Laboratory staff open a furnace door with one hand, often gloved, while the other holds tongs. This is the piece they grip.

- It spans two posts on the door, whose facing sides are 116 mm apart.
- Each post has a blind bore, 8 mm in diameter and 6 mm deep, facing the other. The bores' common axis is 35 mm in front of the door.
- The posts are 12 mm wide, with their outer ends rounded about that axis.
- People lean on it with 100 N when the door is open. It must not bend or work loose.
- 50,000 openings; wiped with ethanol.
- 1,000 a year.

I make the grip from solid 12 mm round bar, so that it runs flush into the rounded posts and leaves 35 − 6 = 29 mm behind it for gloved fingers. Stainless 303 cuts freely and needs no coating that ethanol or wear could take off.

The bar keeps its bought diameter. Only the ends are turned, to spigots of 7.92 mm diameter and 5.5 mm length. In the 8 mm bores this leaves 0.04 mm all round for retaining compound, and 0.5 mm at the bottom, so the shoulders seat on the posts and set the 116 mm between them.

Strength is ample. With 100 N in the middle, the bar sees 100 × 116 / 4 / 170 mm³ = 17 MPa. Each spigot carries 50 N, about 3 MPa in bending at its root.

Small chamfers, 0.5 mm on the spigots and 0.3 mm on the shoulders, lead the ends in and take off the sharp edge.

The part in OpenSCAD (millimetres):

```openscad
// Handle bar.

$fn = 96;

HANDLE_D = 12;
HANDLE_L = 116;
SPIGOT_D = 8;
SPIGOT_L = 5.5;

r = HANDLE_D / 2;
pin = SPIGOT_D / 2 - 0.04;
end = HANDLE_L / 2;

half = [
    [0, end + SPIGOT_L],
    [pin - 0.5, end + SPIGOT_L],
    [pin, end + SPIGOT_L - 0.5],
    [pin, end],
    [r - 0.3, end],
    [r, end - 0.3]
];

rotate_extrude()
    polygon(concat(half, [for (i = [len(half) - 1 : -1 : 0]) [half[i][0], -half[i][1]]]));
```
